We need 20,000 a year of the piece that carries the fixed contact of a motor's starting switch and joins it to its lead. It lies on a moulded plate 106 mm across and 3 mm thick, centred on the shaft; on a line 43 mm from the shaft's axis, the plate has two 3.2 mm holes, 10 mm either side of the middle, the silver button (5 mm across, 1 mm high) sits midway between them, and the lead is soldered 20 mm from the middle. The moving contact comes down on the button 1.6 mm above the plate with about 2 N, some 22 A flows during each start and none afterwards, and nothing may stand out beyond the plate's rim, inside a closed, hot motor.

The plate backs this piece all over, so the 2 N from the moving contact doesn't bend it. It needn't be a spring: plain brass C260 conducts well and takes solder. One stroke of a compound die pierces and blanks it, and tumbling takes off the burrs.

The contacts meet 1.6 mm above the plate and the button is 1 mm high, which leaves 0.6 mm for the strip. It is 9 mm wide, with 2.9 mm of metal on either side of each 3.2 mm rivet hole. The current to the lead has to pass one of these holes, where the section is 5.8 x 0.6 = 3.5 mm². That makes 22 / 3.5 = 6.3 A/mm², and only while the motor starts.

One end stops 5 mm past its hole. The other runs on for 13 mm, to give the lead a place clear of the rivet's head. Its outer corner, rounded to 1 mm, stays about 0.6 mm inside the plate's rim.

The model, in CadQuery:

```python
"""Contact strip."""

import cadquery as cq

LEAF_T = 0.6
CONTACT_Y = 43
TAG_Z = 20
STRIP_RIVETS = [(CONTACT_Y, 10), (CONTACT_Y, -10)]

result = (
    cq.Workplane("XY")
    .moveTo(CONTACT_Y, (TAG_Z + 3 - 15) / 2)
    .rect(9, TAG_Z + 3 + 15)
    .extrude(LEAF_T)
    .edges("|Z")
    .fillet(1)
    .cut(cq.Workplane("XY").pushPoints(STRIP_RIVETS).circle(1.6).extrude(LEAF_T))
)
```
